Inside a docking power supply, this contact grips a pin on the neighbouring tank, passes up to 0.4 A peak and serves as half of the detent between the two. It is screwed to a plastic post by one 2.2 mm screw, whose axis and seat are the datum. The pin's axis runs 5 mm above the seat; the pin arrives from the front, its 3.1 mm neck resting 17 to 20.5 mm ahead of the screw behind a 4 mm head with 30 degree flanks. Walls leave 4 mm on each side of the axis, and plastic cheeks 7.1 mm apart flank the post. A lead is soldered on behind the screw. Two such contacts together may take 25 N at most to engage, and 6,000 are used a year.

The contact must be spring, conductor and solder tag at once. Phosphor bronze strip of 0.5 mm does all three; it is blanked, formed and tin plated.

A U-shaped channel, 6 mm wide inside and 8 mm long, sits between the cheeks with its screw hole in the floor. From its sides two leaves, 6 mm wide, reach forward. Each bends inward at 40 degrees to meet the neck 17.4 mm ahead of the screw, then flares out again to let the head in. The shape is the one it has on the neck, with 3.1 mm between the leaves; free, each leaf is set about 2.5 degrees closer.

I estimate 2.5 N per leaf on the neck and 4.6 N over the head, to be measured. At the leaf's root, 13.4 mm back, that bends the strip to 4.6 x 13.4 / 0.25 = 247 MPa, which spring-temper strip bears. The floor runs on into a tail with a 1.2 mm eye for the lead.

The part in build123d (millimetres):

```python
"""Socket contact. A fork whose two leaves press on the pin's neck."""

import math
from build123d import *

SIDES = (-1, 1)  # a leaf on each side of the pin
PIN_Z = 34.5
NECK_D = 3.1
SMALL_D = 2.2
CONTACT_Z = PIN_Z - 5
STRIP, BEND_R, CHANNEL, CONTACT_L, LEAF_W = 0.5, 1, 6, 8, 6
EYE_X, EYE_D, EYE_W = 6, 1.2, 3.4
HEEL, ARM, FLARE, TOE, VEE = 1, 10.8, 2.4, 2.5, 40


def leaf_legs():
    """Length and heading of a contact leaf's legs: heel, arm, in to the pin's neck, and out again as a lead-in."""
    vee = math.radians(VEE)
    inward = (CHANNEL - NECK_D) / 2 - ARM * math.sin(math.radians(TOE)) + (BEND_R + STRIP / 2) * (1 / math.cos(vee) - 1)
    return [(HEEL, 0), (ARM, TOE), (inward / math.sin(vee), VEE), (FLARE, -VEE)]


top, side = PIN_Z - CONTACT_Z + LEAF_W / 2, (CHANNEL + STRIP) / 2
corners = [Vector(-CONTACT_L / 2, side)]
for length, heading in leaf_legs():
    corners.append(corners[-1] + Vector(-length, 0).rotate(Axis.Z, heading))
with BuildPart() as contact:
    with BuildSketch(Plane.YZ):
        with BuildLine():
            FilletPolyline((-side, top), (-side, STRIP / 2), (side, STRIP / 2), (side, top), radius=BEND_R + STRIP / 2)
        trace(line_width=STRIP)
    extrude(amount=CONTACT_L / 2, both=True)
    for s in SIDES:
        with BuildSketch(Plane.XY.offset(top)):
            with BuildLine():
                FilletPolyline(*[(p.X, s * p.Y) for p in corners], radius=BEND_R + STRIP / 2)
            trace(line_width=STRIP)
        extrude(amount=LEAF_W, dir=(0, 0, -1))
    Hole(SMALL_D / 2 + 0.1)
    with BuildSketch():  # solder tail, clear of the post
        with Locations((EYE_X, 0)):
            Rectangle(EYE_X - CONTACT_L / 2, EYE_W, align=(Align.MAX, Align.CENTER))
            Rectangle(EYE_W, EYE_W)
            Circle(EYE_D / 2, mode=Mode.SUBTRACT)
    extrude(amount=STRIP)

result = contact.part
```
